Both ends of a gripper's piston stroke need a soft stop, and one part should serve both. 3,000 a year.

- Upper place: on top of the piston, around a Ø9.95 spigot, in a 2 mm space under an Ø11.9 shoulder. It meets the roof of a Ø25 cylinder. The roof has a 12 mm hole in the middle and two 3.5 mm air holes centred 10.5 mm from the axis, which must not be closed. Air for the return stroke comes in through a 1.5 mm hole in the cylinder's wall, centred 1.3 mm below the roof, and goes on through the two air holes to the gear room.
- Lower place: on a stud with a Ø10 neck, 2 mm long, under an Ø11.5 head over which the part must be pushed. The piston lands on it with a ring-shaped pad, Ø21 outside and Ø13 inside, cut by a 4 mm slot.
- Thrust up to 343 N, 60 strokes a minute at each end, in greased air.
- Its thickness sets the end angles of the fingers.

A plain flat ring does both jobs: Ø21 outside, Ø10 inside, 2 mm thick. It is die cut from urethane sheet of 90 Shore A, gauged to 0.05 mm because the thickness sets the end angles.

The outside diameter matches the piston's pad. It also leaves a 2 mm gap to the cylinder's wall, and the outer 1.75 mm of each air hole open when the ring lies against the roof, so the air that starts the return stroke can come in beside the ring and go on to the gear room.

The pad has about 180 mm² after its slot, so 343 N presses with 1.9 MPa. The rubber can still stretch over the 11.5 mm stud head, and the head then keeps it in place without glue.

The part in OpenSCAD (millimetres):

```openscad
// Bumper.

$fn = 96;

bumper_d = 21;
bumper_bore = 10;
bumper_t = 2;
eps = 0.01;

module bumper() {
    difference() {
        cylinder(d = bumper_d, h = bumper_t);
        translate([0, 0, -eps])
            cylinder(d = bumper_bore, h = bumper_t + 2 * eps);
    }
}

bumper();
```
